- Job: half of the base of a bench soldering machine. Two lie side by side, front and rear, and together form a 500 × 300 mm base.
- Datum: left front corner of each half; x to the right, y to the rear.
- Rear half: carries two 30 × 30 mm columns at x 307 and 485, y 45, held by brackets with M5 slot nuts.
- Front half: carries a fixture at x 258, y 105, that the operator slides 84 mm left or right on M4 slot nuts.
- Nuts: 16 mm wide and 4.2 mm high under the lips, for an 8 mm slot.
- Open slots get snap-in covers that must lie flush.
- Underneath: stick-on rubber feet, 40 mm square.
- Load: the whole machine, up to 12 kg, plus hand forces.
- Environment: workshop bench, flux and solder splashes.
- Mass matters, as one person carries the machine.
- Needed: 400 a year.

The fixture has to slide along x and the columns are held by slot nuts, so the slots run the full 500 mm. That makes a constant section: 6063-T6 slotted profile, sawn to length and anodised against flux.

The section is 150 × 30 mm with five slots at 30 mm pitch above and below, and one in each edge. Slot centres then fall at y 15, 45, 75, 105 and 135, which puts one under the columns and one under the fixture. One piece therefore serves front and rear.

Each slot has an 8.2 mm mouth and 2.4 mm lips. Inside it is 16.5 mm wide, which leaves the 16 mm nut 0.5 mm of play, and 9 mm deep. A rebate 11.2 mm wide and 0.8 mm deep at the mouth lets a cover lie flush.

Hollows between the slots, with walls of about 2 mm, save mass. A 6.8 mm bore runs through each cell.

The model, in CadQuery:

```python
"""Base profile, drawn standing on its left end.

The origin is the middle of the section at that end: z runs along the brief's x, x to the rear and y up.
"""

import math
import cadquery as cq

CELL = 30
SLOT_W, SLOT_LIP, SLOT_ROOM, SLOT_SIDE, SLOT_DEPTH = 8.2, 2.4, 16.5, 5.2, 9
REBATE_W, REBATE_H = 11.2, 0.8
WEB, CORE_D, CORNER_HOLE_D, CORNER_HOLE_IN, PROFILE_R = 2, 6.8, 3, 3.4, 1.5
BASE_L, BASE_CELLS = 500, 5


def both_sides(half):
    """The outline whose right half is given, rising."""
    return [*half, *[(-x, y) for x, y in reversed(half)]]


def profile(cells, length):
    edge = CELL / 2
    floor = SLOT_ROOM / 2 - SLOT_DEPTH + SLOT_SIDE
    slot = both_sides([(floor, -SLOT_DEPTH), (SLOT_ROOM / 2, -SLOT_SIDE), (SLOT_ROOM / 2, -SLOT_LIP), (SLOT_W / 2, -SLOT_LIP), (SLOT_W / 2, -REBATE_H), (REBATE_W / 2, -REBATE_H), (REBATE_W / 2, 0)])
    neck, waist = edge - SLOT_ROOM / 2 - WEB, SLOT_DEPTH
    slant = 2 * edge - SLOT_ROOM / 2 - SLOT_SIDE - WEB * math.sqrt(2)
    void = both_sides([(neck, WEB - edge), (neck, neck - slant), (waist, waist - slant), (waist, slant - waist), (neck, slant - neck), (neck, edge - WEB)])
    middles = [(k - (cells - 1) / 2) * CELL for k in range(cells)]

    body = cq.Workplane("XY").rect(cells * CELL, CELL).extrude(length).edges("|Z").fillet(PROFILE_R)

    slot_tool = cq.Workplane("XY").polyline(slot).close().extrude(length)
    places = [(x, side * edge, 90 - 90 * side) for x in middles for side in (1, -1)]
    places += [(side * cells * edge, 0, -90 * side) for side in (1, -1)]
    for x, y, angle in places:
        body = body.cut(slot_tool.rotate((0, 0, 0), (0, 0, 1), angle).translate((x, y, 0)))

    cores = cq.Workplane("XY").rarray(CELL, CELL, cells, 1).circle(CORE_D / 2).extrude(length)
    corner_holes = (
        cq.Workplane("XY")
        .rarray(cells * CELL - 2 * CORNER_HOLE_IN, CELL - 2 * CORNER_HOLE_IN, 2, 2)
        .circle(CORNER_HOLE_D / 2)
        .extrude(length)
    )
    body = body.cut(cores).cut(corner_holes)

    void_tool = cq.Workplane("XY").polyline(void).close().extrude(length)
    for x in middles[:-1]:
        body = body.cut(void_tool.translate((x + CELL / 2, 0, 0)))
    return body


result = profile(BASE_CELLS, BASE_L)
```
